When the lower end of a sprayer's drop leg hits a stone, this part lets it fold up to 60° in any direction and brings it back straight. The outlets hang 268 mm below its lower end, and a side push of 20 to 60 N there should hold them at 30°. In normal work the joint should stay stiff. Each end is held on a spigot that reaches 14 mm inside and will be shaped to suit; the upper one needs room for a 16 mm rod with about 1 mm of wall round it. The part may be up to 120 mm long and 32 mm across. Expect mud, fertiliser and 3,000 pieces a year.

A close-wound coil bends every way, and wound with initial tension it stays shut until it is knocked. The rod and its wall set the bore at 18 mm. With 4.5 mm wire the mean diameter is 22.5 mm, an index of 5, which coils cold without trouble.

Twenty-two coils make 99 mm between the wire's ends, and the spigots leave about 15.8 free. An initial tension of 260 N at 11.25 mm gives 2.9 N m before anything moves, then 6.1 N m per radian. With the outlets 317 mm from the spring's middle, 30° takes 19 N, and the leg's weight adds about 1 N. That is only just enough.

Thicker wire would push harder, but 5 mm wire in this length and at this tension reaches about 740 MPa at 60°, corrected for curvature, close to the 760 I allow. This one reaches 680. Frequent full folds will still wear it out.

It is spring steel, stress relieved after coiling, with a zinc flake coat that needs no acid bath.

CAD program (FreeCAD, mm):

```python
"""Spring."""

import math

import FreeCAD as App
import Part
from FreeCAD import Vector

WIRE, COIL_R, COILS = 4.5, 11.25, 22
WIRE_FLAT = 0.02  # the wire is drawn this much flat where the coils press on each other

coils = [
    Part.makeHelix(WIRE, WIRE, COIL_R).translated(Vector(0, 0, k * WIRE)).Edges[0]
    for k in range(COILS)
]
path = Part.Wire(coils)

r = WIRE / 2
h = r - WIRE_FLAT
w = math.sqrt(r**2 - h**2)  # half the width of the flat

# the section stands square to the start of the helix
up = Vector(0, -WIRE, 2 * math.pi * COIL_R).normalize()


def point(x, y):
    return Vector(COIL_R + x, 0, 0) + up * y


profile = Part.Wire(
    [
        Part.LineSegment(point(-w, -h), point(w, -h)).toShape(),
        Part.Arc(point(w, -h), point(r, 0), point(w, h)).toShape(),
        Part.LineSegment(point(w, h), point(-w, h)).toShape(),
        Part.Arc(point(-w, h), point(-r, 0), point(-w, -h)).toShape(),
    ]
)

spring = path.makePipeShell([profile], True, True)  # solid, Frenet

result = spring
Part.show(result)
```
